On top of a 200 V servo motor, an existing cable plug brings in earth and three phases. Heights are from the motor's axis: four 1 mm pins, 3 mm apart in a row across the motor, stand up to 28 mm and bend rearward at 20.2 mm with a 1.4 mm radius. The plug's nose needs 5.2 x 11.8 mm clear down to 23.2 mm and has a slot in its rear side, between the first two pins. Its seal goes round the receptacle in a well of 10 x 17 mm, whose floor is at 22 mm; resin is moulded round everything below that floor and outside the well, up to 23.2 mm. The part must hold the pins while they are soldered, stay put when the plug is pulled and bear about 100 °C, with its top no higher than 32 mm; 60,000 are needed a year.

The pins must sit firmly before any resin reaches them, so glass-filled PBT is moulded straight round them. The plastic under the mouth is 3 mm deep. It holds all but the underside of the bend, so a pin can neither turn nor be pulled up.

A foot, 7.6 x 20 mm and 1.8 mm thick, anchors the part. It is 3 mm longer than the well, so 1.5 mm at each end lies under the housing's resin and takes the pull of the plug.

The shroud rises to 29 mm, which puts its rim 1 mm above the pin tips and guards them. It is 7 x 13.6 mm at the well's floor, leaving 1.5 mm or more all round for the seal. The mouth is 5.4 x 12 mm, with walls of about 0.8 mm, and leans 0.5° inside and out for release. A rib beside the earth pin enters the plug's slot, so the plug goes in one way only.

The model, in CadQuery:

```python
"""Power receptacle.

Z = 0 lies 20.2 mm above the motor's axis, where the pins run rearward. X points rearward, Y across the motor
from the earth pin to W, and Z up; the upright pins stand at X = 0, and their row is centred on Y = 0.
"""

import math
import cadquery as cq

LEAD_IN = 0.3
SHEETS = 45
SHEET_T = 0.35
STACK_AT = 9.8
STACK = SHEETS * SHEET_T
STACK_END = STACK_AT + STACK
OUTER_CHEEK_H = 3
PAD_H = 1
RING_BOARD_AT = STACK_END + OUTER_CHEEK_H + PAD_H
RING_BOARD_T = 0.8
TAIL_END = RING_BOARD_AT + RING_BOARD_T + 0.5
WELL_FLOOR = 22
POWER_AT, POWER_OFFSET = 23.6, -6.2
SHROUD_L, SHROUD_W, SHROUD_TOP, SHROUD_WALL, SHROUD_FLOOR = 7, 13.6, 29, 0.8, 23.2
FOOT_L, FOOT_W = 7.6, 20
POWER_PIN_D, POWER_PIN_PITCH, POWER_PIN_TOP = 1, 3, 28
POWER_PIN_RUN = 20.2
POWER_PIN_R = 1.4
POWER_PINS = [POWER_OFFSET + (k - 1.5) * POWER_PIN_PITCH for k in range(4)]  # earth, U, V, W
PLUG_DRAFT = 0.5


def station(z):
    return cq.Workplane("XY", origin=(0, 0, z))


def rounded(length, width, radius):
    return cq.Sketch().rect(length, width).vertices().fillet(radius)


def make_power_pin():
    top, run = POWER_PIN_TOP - POWER_PIN_RUN, TAIL_END - POWER_AT
    path = (
        cq.Workplane("XZ")
        .moveTo(0, top)
        .lineTo(0, POWER_PIN_R)
        .tangentArcPoint((POWER_PIN_R, 0), relative=False)
        .lineTo(run, 0)
    )
    return station(top).circle(POWER_PIN_D / 2).sweep(path)


def power_pins():
    """The four pins as they stand in the receptacle."""
    pin = make_power_pin()
    return [pin.translate((0, across - POWER_OFFSET, 0)) for across in POWER_PINS]


def power_shroud():
    foot = WELL_FLOOR - POWER_PIN_RUN
    # its ends lie under the housing's resin
    body = station(0).placeSketch(rounded(FOOT_L, FOOT_W, 1)).extrude(foot)
    body = body.union(
        station(foot)
        .placeSketch(rounded(SHROUD_L, SHROUD_W, LEAD_IN))
        .extrude(SHROUD_TOP - WELL_FLOOR, taper=PLUG_DRAFT)
    )

    depth = SHROUD_TOP - SHROUD_FLOOR
    cavity = (
        station(SHROUD_TOP - POWER_PIN_RUN)
        .placeSketch(rounded(SHROUD_L - 2 * SHROUD_WALL, SHROUD_W - 2 * SHROUD_WALL, LEAD_IN))
        .extrude(-depth, taper=PLUG_DRAFT)
    )
    spread = 2 * depth * math.tan(math.radians(PLUG_DRAFT))
    key = (  # key beside the earth pin, widest at the floor
        station(SHROUD_FLOOR - POWER_PIN_RUN)
        .center(SHROUD_L / 2 - SHROUD_WALL, -POWER_PIN_PITCH)
        .rect(2 * SHROUD_WALL + spread, SHROUD_WALL + spread)
        .extrude(depth, taper=PLUG_DRAFT)
    )
    return body.cut(cavity.cut(key))


receptacle = power_shroud()
for pin in power_pins():
    receptacle = receptacle.cut(pin)

result = receptacle
```
